Please design the box that a small quadcopter's landing stand is built on. Heights count from the ground and radii from the box's upright centre line.

A funnel rests on the top, 255 mm up, on a flange of 139 to 157 mm radius, and reaches 151 mm down inside, within a radius of 99 mm. Sixteen 4 mm screws clamp it from above, on a 151 mm radius and 22.5° apart, one of them 16.75° anticlockwise from square to a side. They bite in four quarter rings under the top (radii 138 and 164 mm, 12 mm thick), which are put in through the top after the box is closed. Packing tape, 0.2 mm thick, runs under the floor and holds its flaps shut, and the box stands on it.

Aircraft and stand weigh 3.3 kg together. A sideways bump of 15 N, 335 mm up, mustn't topple them. One person carries it all, outdoors in dry weather. We need 10 a year, cheap.

The bump sets the footprint. It gives 15 × 335 = 5,000 N mm, which 32.4 N of weight balances at a half width of 155 mm. I make the box 390 mm square, so the half width is 195 mm.

Card is light and cheap, and the box is one blank, cut and creased, then folded and closed by a 35 mm glued lap. Because the plan is square, both pairs of flaps meet in the middle. Top and floor therefore have two full layers, and the funnel's flange bears on both.

The opening in the top is 252 mm across. A quarter ring drawn in to the middle passes within a 118 mm radius, and the opening gives 126 mm. It still leaves card under the whole flange, which starts at 139 mm. The sixteen screw holes are 4.5 mm, so the screws pull on what lies beneath and not on the card.

The model, in FreeCAD:

```python
"""Carton. One slotted blank: four walls, eight flaps and a glued lap."""

from math import cos, radians, sin

import FreeCAD as App
import Part
from FreeCAD import Vector

SMALL_HOLE_D = 4.5
CARTON, CARTON_H, CARD_T, FOLD_R, CARTON_ANGLE = 390, 255, 2, 2, 49.5
CARTON_HOLE_R, FLAP_GAP, LAP_W, LAP_WALL = 126, 1, 35, 2
TAPE_T = 0.2
RIM_ANGLE = 10
RIM_SCREWS = 16
RIM_SCREW_R = 151
FOLD_OUT, LAYER = FOLD_R + CARD_T, CARD_T + 0.1
PANEL = CARTON - 2 * FOLD_OUT


def polar(radius, angle):
    return radius * cos(radians(angle)), radius * sin(radians(angle))


def carton_screws():
    """Where the rim screws pass the top flaps."""
    return [polar(RIM_SCREW_R, RIM_ANGLE - CARTON_ANGLE + 360 / RIM_SCREWS * (k + 0.5)) for k in range(RIM_SCREWS)]


def carton_wall(side):
    """Underside of the bottom flap and top face of the top flap of wall 0 (+X) to 3 (-Y)."""
    return (TAPE_T + LAYER, CARTON_H) if side % 2 else (TAPE_T, CARTON_H - LAYER)


def rounded_box(length, width, height, radius):
    """Box centred on the Z axis, standing on z = 0, with rounded upright edges."""
    box = Part.makeBox(length, width, height, Vector(-length / 2, -width / 2, 0))
    return box.makeFillet(radius, [e for e in box.Edges if e.BoundBox.ZLength > height / 2])


def sleeve(length, width, height):
    """Card folded round all four sides, open at both ends."""
    outer = rounded_box(length, width, height, FOLD_OUT)
    return outer.cut(rounded_box(length - 2 * CARD_T, width - 2 * CARD_T, height, FOLD_R))


low, high = carton_wall(1)[0] + FOLD_OUT, carton_wall(0)[1] - FOLD_OUT

# Half of the carton that wall 0 and its flaps take up
half = Part.makeBox(CARTON, CARTON, CARTON_H, Vector(FLAP_GAP / 2, -CARTON / 2, 0))
# The seam of the opening is turned to -X, clear of the flap
opening = Part.makeCylinder(CARTON_HOLE_R, 2 * LAYER, Vector(0, 0, CARTON_H - 2 * LAYER))
opening.rotate(Vector(0, 0, 0), Vector(0, 0, 1), 180)

walls = []
for side in range(4):
    bottom, top = carton_wall(side)
    wall = sleeve(CARTON, top - bottom, PANEL - LAYER * (side == LAP_WALL))
    wall.Placement = App.Placement(
        Vector(0, -PANEL / 2, (bottom + top) / 2), App.Rotation(Vector(1, 0, 0), -90)
    )
    wall = wall.common(half).cut(opening)
    walls.append(wall.rotated(Vector(0, 0, 0), Vector(0, 0, 1), 90 * side))

front_corner = Vector(-CARTON / 2, -CARTON / 2, 0)
corners = sleeve(CARTON, CARTON, high - low)
corners = corners.cut(Part.makeBox(FOLD_OUT, FOLD_OUT + LAYER, high - low, front_corner))

# The lap turns the front corner and lies inside the last wall
lap = sleeve(CARTON, CARTON - LAYER, high - low).translated(Vector(0, LAYER / 2, 0))
lap = lap.common(Part.makeBox(FOLD_OUT + LAP_W, FOLD_OUT + LAYER, high - low, front_corner))

corners.translate(Vector(0, 0, low))
lap.translate(Vector(0, 0, low))
carton = walls[0].multiFuse(walls[1:] + [corners, lap]).removeSplitter()

screws = [
    Part.makeCylinder(SMALL_HOLE_D / 2, 2 * LAYER, Vector(x, y, CARTON_H - 2 * LAYER))
    for x, y in carton_screws()
]
result = carton.cut(screws)
Part.show(result)
```
